Two identical feet, turned half a turn from each other, stand on an air actuator and hold a bridge that carries a switch box of less than 1 kg. With the datum where the pinion's axis meets the actuator's flat top, each foot has M5 threads beneath it at x = 40, y = ±15 mm, and meets the outer face of the bridge's 50 mm wide leg at x = 30.5 mm; M5 screws come outward through upright slots in that leg at y = ±18 mm and must be held 18 mm up, while a fitter slides the bridge to its height. The space inside x = 30.5 mm belongs to the bridge and a turning cap, the box hangs as low as 36.5 mm overhead, the surroundings are hosed down at -10 to 50 °C, and 12,000 feet are needed a year.

Setting the bridge's height is awkward if four loose nuts must be held as well, so the foot carries the threads itself. Its 2 mm sheet alone would give an M5 screw only 2 / 0.8 = 2.5 turns. Collars drawn outward lengthen the thread and leave the face against the bridge flat. At 7 mm across and 2 mm high, for a thread of 5 turns, they couldn't be drawn: round a 4.2 mm bore each would need π / 4 × (7² - 4.2²) × 2 = 49 mm³ of steel, and the hole yields at most π / 4 × 4.2² × 2 = 28 mm³. So they are 6.5 mm across and 1.4 mm high, drawn from a 2.5 mm pilot hole to a 4.65 mm bore, with the thread formed and not cut. That takes 23 of the 24 mm³ there and makes the thread 3.4 mm long, or 4.25 turns, which is ample for so light a box.

The foot is an angle of DC01, stamped, bent and painted. Its base points away from the pinion, which keeps the middle free for the bridge and the cap. The upright is 23.5 mm high, enough to surround the threads at 18 mm and still pass well under the box.

Two slots in the base, 5.5 mm wide, reach both of the actuator's threads. One screw in either is enough, because the bridge ties the two feet together and keeps them from turning. The slots start 3.75 mm from the bend, and a 10 mm washer at x = 40 mm still lies flat.

The part in build123d (millimetres):

```python
"""Bracket foot."""

from math import radians, tan
from build123d import *

X, Y, Z = Vector(1, 0, 0), Vector(0, 1, 0), Vector(0, 0, 1)
CUT = Mode.SUBTRACT
SIDES = (1, -1)


class Holes:
    def __init__(self, at, way, d, depth, pitch=0, end="point"):  # end: point (carbide drill), twist (jig drill), flat or through
        self.at, self.way, self.d, self.depth, self.pitch, self.end = at, way, d, depth, pitch, end


def corners(a, b):
    return [(a, b), (-a, b), (-a, -b), (a, -b)]


TOP_PATTERN = corners(40, 15)  # VDI/VDE 3845, 80 x 30
DRILL_POINT = 140
TWIST_POINT = 118
SHEET = 2
BEND_R = 1
BRACKET_W = 50
BRIDGE_X = 30.5
FOOT_END, FOOT_H, FOOT_SLOT, SLOT_W = 64, 23.5, (TOP_PATTERN[0][0], 58), 5.5
COLLAR_D, COLLAR_H = 6.5, 1.4  # collars, drawn from a 2.5 pilot hole to a 4.65 bore, lengthen the threads of the feet, which are formed
CLAMP_Y = 18
CLAMP_Z = 18
CORNER_R = 3
FOOT_THREADS = Holes([(BRIDGE_X, s * CLAMP_Y, CLAMP_Z) for s in SIDES], X, 5, SHEET + COLLAR_H, 0.8, "through")


def across(x, y=0, z=0):
    return Plane((x, y, z), Y, X)


def revolved(points, on=Plane.XY, mode=Mode.ADD):
    """Revolves a closed (radius, height) outline about the normal of a plane."""
    with BuildSketch(Plane(on.origin, on.x_dir, -on.y_dir)) as half:
        Polygon(*points, align=None)
    revolve(half.sketch, Axis(on.origin, on.z_dir), mode=mode)


def turned(profile, on=Plane.XY, mode=Mode.ADD):
    revolved([(0, profile[0][1]), *profile, (0, profile[-1][1])], on, mode)


def boss(on, d, height, draft=0, mode=Mode.ADD):
    """A round boss or pocket that narrows away from its plane."""
    turned([(d / 2, 0), (d / 2 - abs(height) * tan(radians(draft)), height)], on, mode)


def tap_drill(holes):
    """Diameter and depth of the drilled hole."""
    return round((holes.d - holes.pitch) * 20) / 20, holes.depth + (holes.end != "through") * 1.6 * holes.pitch


def drilled(*tables):
    for holes in tables:
        d, depth = tap_drill(holes)
        wall = [(holes.d / 2, 0), (holes.d / 2, holes.depth)] + [(d / 2, holes.depth), (d / 2, depth)] * (depth > holes.depth)
        point = d / 2 * tan(radians(90 - {"point": DRILL_POINT, "twist": TWIST_POINT}.get(holes.end, 180) / 2))
        for at in holes.at:
            revolved([(0, 0), *wall, (0, depth + point)], Plane(at, z_dir=holes.way), CUT)


def rounded(points):
    """A polygon of (x, y, corner radius)."""
    with BuildSketch() as shape:
        Polygon(*[p[:2] for p in points], align=None)
        for x, y, r in points:
            if r:
                fillet(shape.vertices().sort_by_distance((x, y, 0))[0], r)
    return shape.face()


def edges_at(builder, axis, value):
    """The edges that lie in one plane square to an axis."""
    along = lambda p: abs(p.dot(axis) - value) < 1e-4
    return builder.edges().filter_by(lambda e: all(along(e @ t) for t in (0, 0.3, 0.6)))


with BuildPart() as part:
    with BuildSketch(Plane.XZ):
        add(rounded([(BRIDGE_X, 0, BEND_R + SHEET), (FOOT_END, 0, 0), (FOOT_END, SHEET, 0), (BRIDGE_X + SHEET, SHEET, BEND_R), (BRIDGE_X + SHEET, FOOT_H, 0), (BRIDGE_X, FOOT_H, 0)]))
    extrude(amount=BRACKET_W / 2, both=True)
    fillet(edges_at(part, Z, FOOT_H).filter_by(Axis.X) + edges_at(part, X, FOOT_END).filter_by(Axis.Z), CORNER_R)
    with BuildSketch(), Locations(*[(sum(FOOT_SLOT) / 2, y) for _, y in TOP_PATTERN[::2]]):
        SlotCenterToCenter(FOOT_SLOT[1] - FOOT_SLOT[0], SLOT_W)
    extrude(amount=SHEET, mode=CUT)
    for at in FOOT_THREADS.at:
        boss(across(*at), COLLAR_D, FOOT_THREADS.depth)
    drilled(FOOT_THREADS)

result = part.part
```
